When a stacker's lift chains are slackened for setting, with the mast raised, the empty fork carriage, about 235 kg, comes to rest on two of these, one under each moving upright. The upright is an open channel, 110 mm deep and 50 mm wide, with 14 mm walls. Its lower end is 52 mm above the floor and has an M8 thread, 18 mm deep, in the middle of each flange, 96 mm apart. The carriage's lowest roller, 34 mm wide, comes down inside the channel and must not leave it. The carriage's side plate passes 5 mm from the channel's open side, and a fixed upright stands 5 mm from its back. The part goes on after the carriage has been fed in from below. 300 a year.

The carriage enters from below, so whatever closes the channel has to be screwed on last. A flat plate does it, cut from 8 mm S235, with two 9 mm holes 96 mm apart for M8 screws into the flanges.

Half the empty carriage is 1.15 kN. Landing midway between the screws, it bends the plate with 1,150 × 96 / 4 = 27,600 N mm, or 54 MPa over a section of 48 × 8 mm. A laden carriage would bend it, so the chains must be set with empty forks.

The plate is 48 mm wide, 1 mm inside the channel on each side, and so stays clear of the passing carriage and of the fixed upright. It is 122 mm long, 6 mm past each flange, to leave metal round the holes. With the screws' heads it ends 36 mm above the floor.

The model, in CadQuery:

```python
"""Mast shoe."""

import cadquery as cq

INNER_X = (18, 128)
INNER_Z = (52, 1795)
INNER_WALL = 14
CLEAR = {3: 3.4, 4: 4.5, 5: 5.5, 6: 6.6, 8: 9, 10: 11, 12: 13.5, 16: 17.5, 20: 22}

SHOE_SCREWS_X = (INNER_X[0] + INNER_WALL / 2, INNER_X[1] - INNER_WALL / 2)


def make_mast_shoe():
    """Closes the inner upright: the carriage's lower stop."""
    x0, x1 = INNER_X[0] - 6, INNER_X[1] + 6
    return (
        cq.Workplane("XY", origin=(0, 0, INNER_Z[0] - 8))
        .center((x0 + x1) / 2, 0)
        .rect(x1 - x0, 48)
        .extrude(8)
        .edges("|Z")
        .fillet(4)
        .copyWorkplane(cq.Workplane("XY", origin=(0, 0, INNER_Z[0])))
        .pushPoints([(x, 0) for x in SHOE_SCREWS_X])
        .hole(CLEAR[8], 8)
    )


result = make_mast_shoe()
```
